Upper shell for a drone's removable battery, 50,000 a year. The pack slides into a tunnel in the tail. Zero is the face of the aircraft's plug, on the centre line, at the height of the rails; y runs rearward to the tail's end at 77.

The tunnel is 28.3 wide at the rails and 27.9 at its roof, z = 18.6. From y = 69 the pack is in the open, where fingers pull it.

Inside are a pouch cell, 25 x 60 x 9, top at z = 11, which may swell by 1.2; and a charging board, 24.6 wide, y 1.3 to 23.3, top at z = 13. The board carries the power socket (7 wide, 4.2 high, centred at z = 15.1, facing the plug), a Micro-B socket at the right edge (y = 14.5, z = 14.3) and a lamp at y = 21. A floor plate closes the pack at z = 1.2, with 1.9 mm holes at x ±9.4, y 4.15, which also go through the board, and x ±7.8, y 72.9. The front holes are at the tops of two hollow columns on the plate, 5.7 across, which carry the board at z = 12.2. Children mustn't open it by hand.

A pouch cell has no strength of its own, so it needs a closed shell that only a screwdriver opens. I mould that in ABS with 1.0 mm walls, open at the bottom.

At the rim it is 27.8 mm wide, and the sides lean in with the tunnel's own draft. The top is at z = 18.3, 0.3 mm below the roof. The front corners are cut back as a lead-in.

Four bosses take self-tapping screws from below. The front pair ends on the charging board at z = 13, so the same screws clamp the board. A cross rib near its rear edge steadies it from above.

One window in front admits the plug's blades, and two in the right side serve the Micro-B lead and the lamp. They face two ways, so the mould has two slides.

Behind y = 69 the case narrows to a 20.6 mm grip, with three upright ribs on each side for wet fingers.

The model, in build123d:

```python
"""Battery case. The origin is the aircraft's: the brief's zero lies at y = -9.5, z = 22.55 here, and +x is right as seen from the nose."""

import math
from functools import cache
from build123d import *

REAR_Z = 11.5
RIB = 1.0
DRAFT = 0.6
PLAY = 0.1
PILOT_D = 1.35
PILOT_DEPTH = 4.6
BOSS_D = 3.8
TAIL = [(19.4, 34, 60), (17.4, 53, 30), (15.2, 61, 10), (12, 67.5, 4)]
ARM_H, HINGE_GAP = 10.8, 0.15
REAR_SEAM = REAR_Z + ARM_H + HINGE_GAP
CELL = (25, 60, 9)
SWELL = 1.2
PAD = (18, 50, 0.8)
PACK_W, PACK_FRONT, PACK_Z, PACK_WALL, PACK_FLOOR_T = 27.8, -9.5, REAR_SEAM + 0.1, 1, 1.2
PACK_NOSE, PACK_SHOULDER = (1.5, 3), 59.5  # lead-in at its front corners; where it narrows to the grip
GRIP_W, GRIP_RIBS_Y, GRIP_RIB_D = 20.6, (61.4, 63.4, 65.4), 1.2
PACK_SCREWS = [(9.4, -5.35), (7.8, 63.4)]
CHARGER, USB, USB_Y, CHARGE_LAMP_Y = (24.6, 22, 0.8), (5.3, 7.5, 2.6), 5, 11.5  # USB: a Micro-B socket
SOCKET_BODY = (7, 5.5, 4.2)
CONTACT = (0.6, 4.5, 2.6)
PACK_RIM = PACK_Z + PACK_FLOOR_T
CELL_Z = PACK_RIM + PAD[2]
CHARGER_Z = CELL_Z + CELL[2] + SWELL
PLUG_Z = CHARGER_Z + CHARGER[2] + SOCKET_BODY[2] / 2
PACK_TOP = PLUG_Z + SOCKET_BODY[2] / 2 + PLAY + PACK_WALL
SUB = Mode.SUBTRACT
BASE = (Align.CENTER, Align.CENTER, Align.MIN)


def tan(degrees):
    return math.tan(math.radians(degrees))


def flipped(corners):
    return [(-c[0], *c[1:]) for c in corners]


def both_sides(half):
    return [*half, *flipped([c for c in half[::-1] if c[0]])]


def oblong(x, y, length, width, radius=0):
    return [(x + i * length / 2, y + j * width / 2, radius) for i, j in ((-1, -1), (1, -1), (1, 1), (-1, 1))]


def sketch(corners, z=0.0, inset=0.0):
    """A level face through corners (x, y, radius), drawn in all round by inset."""
    if sum(a[0] * b[1] - a[1] * b[0] for a, b in zip(corners, corners[1:] + corners[:1])) < 0:
        corners = corners[::-1]
    points, bends, edges = [Vector(c[0], c[1], z) for c in corners], [], []
    for k, corner in enumerate(corners):
        a, b = (points[k] - points[k - 1]).normalized(), (points[(k + 1) % len(points)] - points[k]).normalized()
        half = math.atan2(a.cross(b).Z, a.dot(b)) / 2
        inward, sign = Vector(0, 0, 1).cross(a + b).normalized(), math.copysign(1, half)
        point = points[k] + inward * (inset / math.cos(half))
        radius = max(corner[2] - inset * sign, 0.3) if corner[2:] and corner[2] else 0
        reach = radius * math.tan(abs(half))
        bends.append((point - a * reach, point + inward * (sign * radius * (1 / math.cos(half) - 1)), point + b * reach, radius))
    for (start, middle, end, radius), after in zip(bends, bends[1:] + bends[:1]):
        if radius:
            edges.append(Edge.make_three_point_arc(start, middle, end))
        if (after[0] - end).length > 1e-6:
            edges.append(Edge.make_line(end, after[0]))
    return Face(Wire(edges))


def drafted(corners, tip, root, inset=0.0, lean=DRAFT, mode=Mode.ADD):
    """A pad, rib or pocket that has its outline at the height tip and widens toward root."""
    loft([sketch(corners, tip, inset), sketch(corners, root, inset - abs(root - tip) * tan(lean))], ruled=True, mode=mode)


def boss(spots, tip, root, d, lean=DRAFT, mode=Mode.ADD):
    """Round bosses or bores that are d across at the height tip and widen toward root."""
    with Locations(*[Location((s[0], s[1], tip), (0 if root > tip else 180, 0, 0)) for s in spots]):
        Cone(d / 2, d / 2 + abs(root - tip) * tan(lean), abs(root - tip), align=BASE, mode=mode)


def straight(spots, z0, z1, d, mode=SUB):
    """Pin holes and seats, which have no draft."""
    with Locations(*[(s[0], s[1], min(z0, z1)) for s in spots]):
        Cylinder(d / 2, abs(z1 - z0), align=BASE, mode=mode)


def pack_plan():
    """A lead-in at the front, and at the rear a grip with parallel sides."""
    half, grip = PACK_W / 2, GRIP_W / 2
    return both_sides([(half - PACK_NOSE[0], PACK_FRONT, 1.8), (half, PACK_FRONT + PACK_NOSE[1], 3), (half, PACK_SHOULDER, 1.6), (grip, PACK_SHOULDER, 0.5), (grip, TAIL[-1][1], 1.8)])


def contact_window(reach=2.0):
    with BuildPart() as window:
        extrude(Plane.XZ.offset(-PACK_FRONT - PACK_WALL - 0.3) * sketch(oblong(0, PLUG_Z, 5.4, CONTACT[2] + 0.8, 0.4)), reach, dir=(0, -1, 0))
    return window.part


def charging_windows(reach=2.0):
    """For the Micro-B plug, and the lamp beside it."""
    z, wall = CHARGER_Z + CHARGER[2] + USB[2] / 2, Plane.YZ.offset(PACK_W / 2 - PACK_WALL - 0.3)
    with BuildPart() as windows:
        extrude(wall * sketch(oblong(USB_Y, z, USB[1] + 0.6, USB[2] + 0.6, 0.6)), reach, dir=(1, 0, 0))
        extrude(wall * sketch(oblong(CHARGE_LAMP_Y, z - 0.5, 1.4, 1.4, 0.5)), reach, dir=(1, 0, 0))
    return windows.part


@cache
def make_battery_case():
    plan, roof = pack_plan(), PACK_TOP - PACK_WALL
    lean = lambda z: (z - PACK_RIM) * tan(DRAFT)
    with BuildPart() as case:
        loft([sketch(plan, PACK_RIM), sketch(plan, PACK_TOP - 0.8, lean(PACK_TOP)), sketch(plan, PACK_TOP, lean(PACK_TOP) + 0.7)], ruled=True)
        for y in GRIP_RIBS_Y:
            boss(both_sides([(GRIP_W / 2, y)]), roof, PACK_RIM, GRIP_RIB_D - 0.2)
        drafted(plan, roof, PACK_RIM, lean(PACK_TOP) + PACK_WALL + 0.04, mode=SUB)
        for screw, foot in zip(PACK_SCREWS, (CHARGER_Z + CHARGER[2], PACK_RIM)):
            boss(both_sides([screw]), foot, roof + 0.2, BOSS_D - 0.2)
            straight(both_sides([screw]), foot, min(foot + PILOT_DEPTH, roof), PILOT_D)
        drafted(oblong(0, PACK_FRONT + PACK_WALL + CHARGER[1] - 1, 14, RIB), CHARGER_Z + CHARGER[2], roof + 0.2)  # steadies the charging board
        add(contact_window(), mode=SUB)
        add(charging_windows(), mode=SUB)
    return case.part


result = make_battery_case()
```
